Design the housing that bolts a single-bearing alternator to a diesel engine. Lengths count from the engine's face, angles from the horizontal.

- Engine: SAE 3, bore 409.6, twelve M10 threads on 428.6, the first at 15°.
- Alternator: a ring at 150 mm with bore 460 and eight M10 threads on 506, the first at 22.5°.
- Fan: 370 mm across, turning at 70 to 130 mm. Its air leaves to both sides.
- Coupling bolts: on 333 mm, on the engine's side of the fan, their heads 30 mm inside the engine's face. A spanner must reach them from the sides.
- Screens: rolled to your outside, one a side, on M5 screws at ±48°, 45 and 105 mm along.

It transmits 822 N m and, by estimate, 0.9 kN m of bending from the weight. The crankshaft locates the rotor, which has only 2 mm of air gap, so both joints must be concentric. Outdoor air passes through. 1,000 a year.

Concentricity comes first. Each end has a turned spigot, 409.5 mm for the engine and 459.9 for the alternator. With 0.1 mm of play in each, the stator can sit at most 0.1 mm off centre, of a 2 mm gap.

The wall follows from its neighbours. The heads of the engine's screws allow an outside of 406 mm, and the fan needs a bore of 384 to have 7 mm round it. That leaves 11 mm. The torque is 822 / 0.1975 = 4.2 kN at the wall, which is little for such a section.

Two windows on each side, 36 degrees wide and 90 mm long, give the air about 430 cm². They begin 40 mm before the fan, so a spanner gets in there. The bolts' heads lie 30 + 30 = 60 mm further toward the engine, so it must be a socket on an extension. Top and bottom stay closed, because the weight bends the housing up and down.

Flanges, waist and windows suit a sand casting in iron with one core. Only the flanges and spigots are turned, then the holes drilled.

The model, in build123d:

```python
"""Adaptor."""

import math
from dataclasses import dataclass
from build123d import *

SHAFT_Z, COUPLING_Y = 500, 1340
SAE_BORE, SAE_CIRCLE, SAE_OD = 409.6, 428.6, 451  # SAE 3 housing
SHELL = (150, 700)
RING_OD, RING_BORE, RING_T, RING_CIRCLE, SPIGOT_L, CAST_FLANGE = 530, 460, 15, 506, 5, 15
ADAPTOR_BORE, ADAPTOR_MOUTH, ADAPTOR_OD, SAE_FLANGE, SCREEN_T = 384, 428, 406, 12, 1
OUTLET_Z = (30, 120)
OUTLET_ANGLES = (-40, 4, 140, 184)
OUTLET_ARC = 36
X, Y, Z = Vector(1, 0, 0), Vector(0, 1, 0), Vector(0, 0, 1)
WAY = {"x": X, "y": Y, "z": Z}
CUT = Mode.SUBTRACT


def sin(degrees):
    return math.sin(math.radians(degrees))


def cos(degrees):
    return math.cos(math.radians(degrees))


def ring_of(d, count, start=0):
    return [(d / 2 * cos(start + 360 * k / count), d / 2 * sin(start + 360 * k / count)) for k in range(count)]


def spot(at, *point):
    """A point of the frame at, in the product's frame."""
    return (at * Pos(*point)).position


def heading(at, way):
    return spot(at, *way) - at.position


def facing(point, way):
    return Plane(origin=point, z_dir=way).location


def outline(points):
    """Sketch of a closed outline; a third number rounds that corner."""
    with BuildSketch() as sketch:
        Polygon(*[p[:2] for p in points], align=None)
        for p in points:
            if len(p) > 2 and p[2]:
                fillet(sketch.vertices().sort_by_distance((*p[:2], 0))[0], p[2])
    return sketch.sketch


def prism(axis, start, end, section, mode=Mode.ADD, at=(Location(),)):
    """Extrudes a section, or a pattern of it, along an axis. Its coordinates are y, z for x; x, z for y; x, y for z."""
    plane = {"x": Plane.YZ.offset(start), "y": Plane.XZ.offset(-start), "z": Plane.XY.offset(start)}[axis]
    sketch = outline(section) if isinstance(section, list) else section
    places = [place if isinstance(place, Location) else Pos(*place) for place in at]
    extrude([plane.location * place * face for place in places for face in sketch.faces()], amount=end - start, dir=WAY[axis], mode=mode)


def turned(profile, origin=(0, 0, 0), way=Z, mode=Mode.ADD):
    """Revolves a profile of (radius, length) about an axis."""
    revolve(facing(origin, way) * (Plane.XZ * outline(profile)), Axis(origin, way), mode=mode)


ENGINE_AT = Pos(0, COUPLING_Y, SHAFT_Z)
ALTERNATOR_AT = ENGINE_AT * Rot(90, 0, 0)  # Z along the shaft, away from the engine; Y up
CLEARANCE = {3: 3.4, 4: 4.5, 5: 5.5, 6: 6.6, 8: 9, 10: 11, 12: 13.5}
RIVET_PLAY = 0.3  # as cut; the powder coat takes half of it
CLINCH = {4: (5.4, 7.9, 2), 5: (6.4, 8.7, 2), 6: (8.7, 11, 4)}  # shank, body, height


@dataclass
class Fix:
    """A pattern of like screws or rivets, given in the frame at: the points under their heads, the way the heads face,
    the thickness that they clamp, and the depth of the thread, or of the sheet that carries their clinch nuts."""
    screw: str
    at: Location
    points: list
    way: Vector
    grip: float
    into: float = 0
    nut: str = ""

    def __post_init__(self):
        self.d, self.length = map(int, self.screw.split()[-1].lstrip("M").split("x"))
        self.places = [self.at * facing(p, self.way) for p in self.points]
        self.out = heading(self.at, self.way)


def drill(at, *fixes):
    """The holes of these fastenings, in a piece that stands at at."""
    bores = []
    for fix in fixes:
        steps = [(fix.d + RIVET_PLAY if "Rivet" in fix.screw else CLEARANCE[fix.d], 0, fix.grip)]
        if fix.into:
            steps.append((CLINCH[fix.d][0] if fix.nut == "Clinch nut" else fix.d, fix.grip, fix.grip + fix.into))
        with BuildPart() as bore:
            turned([(0, 0), *[(d / 2, -z) for d, *span in steps for z in span], (0, -fix.grip - fix.into)])
        bores += [at.inverse() * place * bore.solid() for place in fix.places]
    add(bores, mode=CUT)


def bolt_circle(screw, circle, count, z, way, grip, into):
    return Fix(screw, ALTERNATOR_AT, [(*p, z) for p in ring_of(circle, count, 180 / count)], way, grip, into)


HOUSING_BOLTS = bolt_circle("Cap screw M10x30", SAE_CIRCLE, 12, SAE_FLANGE, Z, SAE_FLANGE, 24)
ADAPTOR_BOLTS = bolt_circle("Cap screw M10x30", RING_CIRCLE, 8, SHELL[0] - CAST_FLANGE, -Z, CAST_FLANGE, RING_T)
OUTLET_SCREWS = [Fix("Pan screw M5x8", ALTERNATOR_AT * Rot(0, 0, a + turn), [(ADAPTOR_OD / 2 + SCREEN_T, 0, z) for z in (45, 105)], X, 1.5, 11) for turn in (0, 180) for a in (-48, 48)]


def pilot_profile(bore, face, way):
    """A spigot with its lead-in, from its tip to the face; it has 0.1 of play in this bore."""
    r, tip = bore / 2 - 0.05, face + way * SPIGOT_L
    return [(r - 1, tip), (r, tip - way), (r, face)]


ADAPTOR_OUTSIDE = [*pilot_profile(SAE_BORE, 0, -1), (SAE_OD / 2, 0), (SAE_OD / 2, SAE_FLANGE), (ADAPTOR_OD / 2, SAE_FLANGE, 3), (ADAPTOR_OD / 2, SHELL[0] - CAST_FLANGE, 3),
                   (RING_OD / 2, SHELL[0] - CAST_FLANGE), (RING_OD / 2, SHELL[0]), *pilot_profile(RING_BORE, SHELL[0], 1)[::-1]]  # from the SAE 3 spigot to the alternator's


def sector(start, arc):
    """A wedge from the shaft out past the adaptor."""
    return [(0, 0), *[(ADAPTOR_OD * cos(a), ADAPTOR_OD * sin(a)) for a in (start, start + arc)]]


def adaptor_body():
    end, bore = SHELL[0], ADAPTOR_BORE / 2
    with BuildPart() as p:
        turned([(bore, -SPIGOT_L), *ADAPTOR_OUTSIDE, (ADAPTOR_MOUTH / 2, end + SPIGOT_L), (bore, end - 12, 20)])
        for turn in OUTLET_ANGLES:  # air outlets, which also let a spanner reach the coupling bolts
            prism("z", *OUTLET_Z, sector(turn, OUTLET_ARC), CUT)
    return p.part


with BuildPart() as p:
    add(adaptor_body())
    drill(ALTERNATOR_AT, HOUSING_BOLTS, ADAPTOR_BOLTS, *OUTLET_SCREWS)

result = p.part
```
